Design the body of a 1,000 W brushless motor in a handheld tool. It holds the stator, joins the two end covers and guides the cooling air. Yearly need: 1,000.

Distances from the rear face, along the motor's axis:
- Steel stator Ø74 x 66, from 18 to 84 mm. Torque 2.05 Nm, peak 3.1 Nm; it runs warm and must never turn. A 3 mm pin at 43 mm, on the left, backs up the fit.
- End covers at 0 and 114 mm, each with a spigot Ø73.88 x 2.
- Four M5 tie rods on Ø80.5, at 45°, run the full length outside the stator.
- Air enters through the rear cover and passes the stator. An air guide plate at 99 to 101 mm reaches outward in the corners; a Ø68 fan beyond it blows out sideways.
- A second air stream comes from above and must join between stator and guide.
- A flat tray lies 43 mm above the axis.

A round tube would need separate passages for air and rods. A square one has them in its corners, so I saw the frame from an extruded tube, 80 mm square with 4 mm walls and 22 mm corner radii. Then only bores and openings remain to be machined.

The bore is Ø73.92 and touches the stator on the four flats, where 3 mm of wall is left. The corners stay open for the air, and the M5 rods pass with about 0.7 mm to spare. The frame is shrunk on hot with 0.08 mm of interference. Aluminium grows faster than steel by 11 millionths per kelvin, so the grip lasts until both are about 98 K above room temperature; after that the pin holds.

Over the last 15 mm the corners are cut away. Four legs 26 mm wide remain, and the fan blows out between them. Four Ø7 holes in the top, at 88 mm, let in the second stream.

The model, in CadQuery:

```python
"""Motor frame. An extruded tube, shrunk onto the stator and pinned; the air runs along its corners and leaves between its legs.
Through a row of holes in its top the fan draws a second stream, from under the tray.
Built forward along z from its rear face, with x to the left and y up; the stations (_X) count from the tool's rear, where this face lies at MOTOR_X."""

import cadquery as cq

SHRINK = 0.08  # of aluminium on a steel core that runs warm
MOTOR_X = 162
STACK_X = 180
BAFFLE_X = 261
MOTOR_FRAME, MOTOR_FRAME_RADIUS, MOTOR_FRAME_WALL, MOTOR_LEG = 80, 22, 4, 26
MOTOR_SPIGOT = 2
STATOR_D = 74
STATOR_PIN_X = 205
STATOR_PIN_D = 3
BYPASS_X, BYPASS_YS, BYPASS_D = 250, (-15, -5, 5, 15), 7
COVER_X = 276

FRAME_BORE = STATOR_D - SHRINK
FRAME_LENGTH = COVER_X - MOTOR_X


def frame_section(inset=0):
    side = MOTOR_FRAME - 2 * inset
    return cq.Sketch().rect(side, side).vertices().fillet(MOTOR_FRAME_RADIUS - inset)


def frame_corners(leg, z=0):
    """What lies between the frame's four legs."""
    pitch = leg + MOTOR_FRAME / 2
    return (
        cq.Workplane("XY", origin=(0, 0, z))
        .rarray(pitch, pitch, 2, 2)
        .rect(MOTOR_FRAME / 2, MOTOR_FRAME / 2)
    )


inside = cq.Workplane("XY").placeSketch(frame_section(MOTOR_FRAME_WALL)).extrude(FRAME_LENGTH)
spigot_bore = cq.Workplane("XY").circle(FRAME_BORE / 2).extrude(MOTOR_SPIGOT + 1)
stator_bore = (
    cq.Workplane("XY", origin=(0, 0, STACK_X - MOTOR_X))
    .circle(FRAME_BORE / 2)
    .extrude(FRAME_LENGTH - (STACK_X - MOTOR_X))
)
stator_pin = (
    cq.Workplane("YZ", origin=(0, 0, STATOR_PIN_X - MOTOR_X))
    .circle(STATOR_PIN_D / 2)
    .extrude(MOTOR_FRAME)
)
bypass = (
    cq.Workplane("XZ", origin=(0, 0, BYPASS_X - MOTOR_X))
    .pushPoints([(y, 0) for y in BYPASS_YS])
    .circle(BYPASS_D / 2)
    .extrude(-MOTOR_FRAME)
)

result = (
    cq.Workplane("XY")
    .placeSketch(frame_section())
    .extrude(FRAME_LENGTH)
    .cut(inside)
    .cut(spigot_bore)
    .cut(stator_bore)
    .cut(frame_corners(MOTOR_LEG, FRAME_LENGTH).extrude(BAFFLE_X - COVER_X))
    .cut(stator_pin)
    .cut(bypass)
)
```
